- Job: joins three drive brackets under a hanging picker robot and bolts to the cell's frame above.
- Datum: centre of the underside. Positions are x, y in mm; all but the pins repeat at 120°.
- Frame: M12 bolts from above at (-130, 160) and (-130, 70). Two 10 mm pins, at (-130, 115) and 120° on. The frame is open for 220 mm over the middle.
- Each bracket: upward M6 threads at (-48, 194), (-93, 194), (-159, 194), (-162, 143), (-162, 89); 6 mm dowels standing 10 mm proud at (-60, 194) and (-162, 116). Its outer faces lie at y = 205 and x = -170.
- Arm hubs turn beyond y = 229.
- Six M20 x 1.5 sockets on a 160 mm circle, at 65° and 100°.
- A 25 mm hose hangs through the middle and sways.
- Load: 39 kg hanging, and up to 180 Nm from each drive.
- 40 a year.

The plate has to place three brackets truly to each other and give the frame's bolts enough thread. I make it 18 mm thick in 6061-T6: an M12 then has one and a half diameters of thread, and an M6 head sunk 7 mm deep still has 11 mm under it. It is flat work, so it is cut from plate, faced to thickness, and drilled; then the dowel and pin holes are reamed and the slots milled.

The outline follows the brackets' outer faces in three lobes, whose edges end 24 mm short of the hubs' inner faces, and steps back between them. Each bracket gets one round dowel hole of 6.03 mm and one slot 8 mm long that points at it. The round hole places the bracket and the slot only sets its angle, so a small error in dowel spacing doesn't jam it. The dowel holes have a lead-in underneath, where the pins enter. The frame's two pins are served the same way, with the lead-in on top: the first gets a round hole of 10.03 mm, and the second, 301 mm away, a slot of that width and 12 mm long that points at the first. Two round holes of exactly 10 mm would have no play, and a small error in spacing would jam them. The 70 mm opening leaves the hose more than 20 mm all round while it hangs straight. When it sways it can rub on the opening's edges, and a sharp edge or a 0.5 mm chamfer would cut into it, so both edges are rounded to 3 mm.

The part in build123d (millimetres):

```python
"""Head plate."""

from math import atan2, cos, degrees, hypot, radians, sin
from build123d import *

AXIS_X = -100  # each drive axis passes behind the middle of the head
LEAD = 0.5  # lead-in of bores
FIT = 0.03  # play of a slip fit, added to the hole
CLEARANCE = {4: 4.5, 5: 5.5, 6: 6.6}
COUNTERBORE = {4: (7.5, 4.5), 5: (10, 5.5), 6: (11, 7)}
WALL_Y = 205
WALL_BACK, WALL_FRONT = -70, 65
BRACKET_SCREWS = [(52, -11), (7, -11), (-59, -11), (-62, -62), (-62, -116)]  # set once, before the head is hung; motor and gearbox come off from below
BRACKET_DOWELS = [(40, -11), (-62, -89)]
DOWEL = 6
DOWEL_SLIP = DOWEL + FIT  # slips over the bracket's dowel
DOWEL_SLOT = 8  # the second dowel only sets the angle
PLATE_T = 18
PLATE_STEP = [(-170, 56), (-160, 36)]
PLATE_NOOK_Y, PLATE_NOOK_R, PLATE_STEP_R = 177, 8.5, 20
PLATE_OPENING = 70  # for the tool's hoses
OPENING_ROUND = 3  # on both edges, where a swaying hose can rub
CEILING_HOLES = [(-130, 160), (-130, 70)]  # M12; the cell's frame bears on the three lobes and leaves 220 open over the middle, for plugs and hoses
CEILING_PIN, CEILING_PIN_AT = 10, (-130, 115)
CEILING_SLIP = CEILING_PIN + FIT  # slips over the frame's pin
CEILING_SLOT = 12  # the second pin only sets the angle
SOCKET_PCD, SOCKET_ANGLES = 160, (65, 100)  # power and encoder, under that opening and a finger's width apart
SOCKET_THREAD = 20
DOWN = (Align.CENTER, Align.CENTER, Align.MAX)


def polar(r, angle):
    return (r * cos(radians(angle)), r * sin(radians(angle)))


def near(vertices, *points):
    return [v for v in vertices if any(hypot(v.X - x, v.Y - y) < 0.01 for x, y in points)]


def hole(d, depth):
    Cylinder(d / 2, depth, align=DOWN, mode=Mode.SUBTRACT)


def seat(d, depth, lead=LEAD):
    """A bore with its lead-in."""
    hole(d, depth)
    Cone(d / 2, d / 2 + lead, lead, align=DOWN, mode=Mode.SUBTRACT)


def counterbored(d, depth):
    hole(CLEARANCE[d], depth)
    hole(*COUNTERBORE[d])


def turned_by(angle, points):
    return [tuple(Vector(p).rotate(Axis.Z, angle))[:2] for p in points]


def all_round(points):
    return [p for angle in (0, 120, 240) for p in turned_by(angle, points)]


def on_plate(points):
    return all_round([(AXIS_X + x, WALL_Y + y) for x, y in points])


PLATE_NOOK = (AXIS_X + WALL_FRONT, PLATE_NOOK_Y)
CEILING_PINS = all_round([CEILING_PIN_AT])[:2]
SOCKET_AT = [polar(SOCKET_PCD / 2, angle) for angle in SOCKET_ANGLES]


def plate_outline():
    with BuildSketch() as outline:
        Polygon(*all_round([PLATE_NOOK, (PLATE_NOOK[0], WALL_Y), (AXIS_X + WALL_BACK, WALL_Y), *PLATE_STEP]), align=None)
        fillet(near(outline.vertices(), *all_round([PLATE_NOOK])), PLATE_NOOK_R)
        fillet(near(outline.vertices(), *all_round(PLATE_STEP)), PLATE_STEP_R)
    return outline.sketch


def dowel_slots():
    """Each points at its bracket's first dowel."""
    (x0, y0), (x1, y1) = BRACKET_DOWELS
    with BuildSketch() as slot:
        with Locations((AXIS_X + x1, WALL_Y + y1)):
            SlotOverall(DOWEL_SLOT, DOWEL_SLIP, rotation=degrees(atan2(y0 - y1, x0 - x1)))
    return [Rot(0, 0, angle) * slot.sketch for angle in (0, 120, 240)]


def ceiling_slot(room=0):
    """In the plate's top, for the frame's second pin; it points at the first."""
    (x0, y0), (x1, y1) = CEILING_PINS
    with BuildSketch(Plane.XY.offset(PLATE_T)) as slot:
        with Locations((x1, y1)):
            SlotOverall(CEILING_SLOT + 2 * room, CEILING_SLIP + 2 * room, rotation=degrees(atan2(y0 - y1, x0 - x1)))
    return slot.sketch


with BuildPart() as plate:
    extrude(plate_outline(), PLATE_T)
    with Locations((0, 0, PLATE_T)):
        hole(PLATE_OPENING, PLATE_T)
        with Locations(*on_plate(BRACKET_SCREWS)):
            counterbored(6, PLATE_T)
        with Locations(*all_round(CEILING_HOLES)):
            hole(12, PLATE_T)
        with Locations(*all_round(SOCKET_AT)):
            hole(SOCKET_THREAD, PLATE_T)
        with Locations(*CEILING_PINS[:1]):
            seat(CEILING_SLIP, PLATE_T)
    with Locations(*[Plane(at, z_dir=(0, 0, -1)) for at in on_plate(BRACKET_DOWELS[:1])]):
        seat(DOWEL_SLIP, PLATE_T)
    for slot in dowel_slots():
        extrude(slot, PLATE_T, mode=Mode.SUBTRACT)
        extrude(offset(slot, LEAD, mode=Mode.PRIVATE), LEAD, taper=45, mode=Mode.SUBTRACT)
    extrude(ceiling_slot(), -PLATE_T, mode=Mode.SUBTRACT)
    extrude(ceiling_slot(LEAD), -LEAD, taper=45, mode=Mode.SUBTRACT)
    # The opening's two edges are the plate's largest circles
    fillet(plate.edges().filter_by(GeomType.CIRCLE).group_by(SortBy.RADIUS)[-1], OPENING_ROUND)

result = plate.part
```
